Reflective discs on a surgical tool show a camera where the tool is. Each disc is a hollow cap on a base, and the base holds it on a steel post. Staff change dull discs by hand, with gloves on. Design the base.

Heights count from the top of the post's 6 mm flange:
- Post: 3.5 mm across, with a 2.7 mm waist from 5.3 to 6.15 mm and a tapered tip ending at 7.6 mm.
- Cap: open below, its rim 20.9 mm inside at 3.2 mm and 20.8 mm at 4.4 mm, where a shoulder narrows it to 19.8 mm. Its roof is at 7.8 mm. Base and cap are joined for good.

The disc should go on with less than 20 N, stay on below 20 N and stand without wobble. It must survive steam at 134 °C between changes. 1,600 a year.

Snap fingers and a thin disc in one piece, 1,600 times a year, suit moulding. The plastic is polyphenylsulfone (PPSU), which is tough enough for the fingers and bears steam at 134 °C hundreds of times. Polycarbonate is about as stiff, but it would miss that need: it sags under load at about 130 °C, and repeated hot steam makes it brittle. PPSU costs several times as much and needs a mould at about 150 °C, but a year's bases take only about 1 kg. It welds to itself, so I ask the cap's designer to mould the cap in PPSU too.

Two crossing slits divide the central socket into four fingers, about 1 mm thick and 4.9 mm long to the barb. Their 2.8 mm barbs spring over the 3.5 mm post and drop into its waist. That bends each by 0.35 mm, a strain of about 2.5 %. I expect 15 N on and 25 N off, to be tested. Below the barbs the socket fits the post closely, and the base rests on the flange, so the disc stands square.

The socket is formed from below up to the barbs and from above beyond them, so nothing has to be stripped over an undercut. The slits widen upward by 1° a side and have rounded roots. The 1.2 mm rim fits inside the cap against its shoulder, ready for welding.

CAD program (build123d, mm):

```python
"""Marker base, moulded in polyphenylsulfone (PPSU), as the cap that is welded to it must be."""

import math
from build123d import *

LEAD_IN = 0.3
POST_D = 3.5
MARKER_NECK_D = 8.2
MARKER_LOW = 3.2
MARKER_WALL = 1.2
MARKER_RIM_D, FINGER_D, FINGER_ROOT, BARB_D, BARB_Z, FINGER_SLIT = 20.8, 5.7, 1.1, 2.8, 6.2, 1.4  # snap fingers: 2.5 % of strain, 15 N on and 25 N off
MARKER_ROOT = 0.35
FINGER_FILLET = 0.2
MARKER_LEDGE = MARKER_LOW + MARKER_WALL
MARKER_BASE = [(MARKER_NECK_D, 0), (MARKER_NECK_D + 0.5, MARKER_WALL), (13, MARKER_LOW), (MARKER_RIM_D, MARKER_LOW), (MARKER_RIM_D - 0.1, MARKER_LEDGE),
               (12, MARKER_LEDGE), (FINGER_D + 1.1, FINGER_ROOT + 0.9), (FINGER_D + 0.9, FINGER_ROOT), (FINGER_D, FINGER_ROOT), (FINGER_D - 0.1, BARB_Z + 0.3),
               (POST_D + 0.1, BARB_Z + 0.3), (POST_D + 0.05, BARB_Z), (BARB_D, BARB_Z), (BARB_D, BARB_Z - 0.2), (POST_D + 0.05, BARB_Z - 1), (POST_D + 0.15, 0, LEAD_IN)]


def chamfered(profile):
    """The profile as (radius, z) corners, with its chamfers drawn out."""
    corners = [Vector(d / 2, z) for d, z, *_ in profile]
    points = []
    for k, corner in enumerate(corners):
        neighbours = (corners[k - 1], corners[(k + 1) % len(corners)])
        points += [corner + (other - corner).normalized() * profile[k][2] for other in neighbours] if len(profile[k]) > 2 else [corner]
    return [(p.X, p.Y) for p in points]


def half_section(profile):
    with BuildSketch(Plane.XZ) as sketch:
        with BuildLine():
            Polyline(*chamfered(profile), close=True)
        make_face()
    return sketch.sketch


def radial(angle, z, radius):
    """A plane on a round piece's side, facing outward."""
    outward = Vector(1, 0).rotate(Axis.Z, angle)
    return Plane(outward * radius + Vector(0, 0, z), x_dir=(0, 0, 1), z_dir=outward)


with BuildPart() as base:
    revolve(half_section(MARKER_BASE))
    fillet(base.edges().filter_by(GeomType.CIRCLE).filter_by_position(Axis.Z, FINGER_ROOT - 0.05, FINGER_ROOT + 0.05), FINGER_FILLET)
    flare = BARB_Z * math.tan(math.radians(1))
    for angle in (0, 90):  # slits between the four snap fingers, round at the root
        with BuildSketch(radial(angle, FINGER_ROOT, 0)) as slit:
            Polygon((0, -FINGER_SLIT / 2), (BARB_Z, -FINGER_SLIT / 2 - flare), (BARB_Z, FINGER_SLIT / 2 + flare), (0, FINGER_SLIT / 2), align=None)
            fillet(slit.vertices().group_by(Axis.X)[0], MARKER_ROOT)
        extrude(amount=FINGER_D / 2 + FINGER_FILLET, both=True, mode=Mode.SUBTRACT)

result = base.part
```
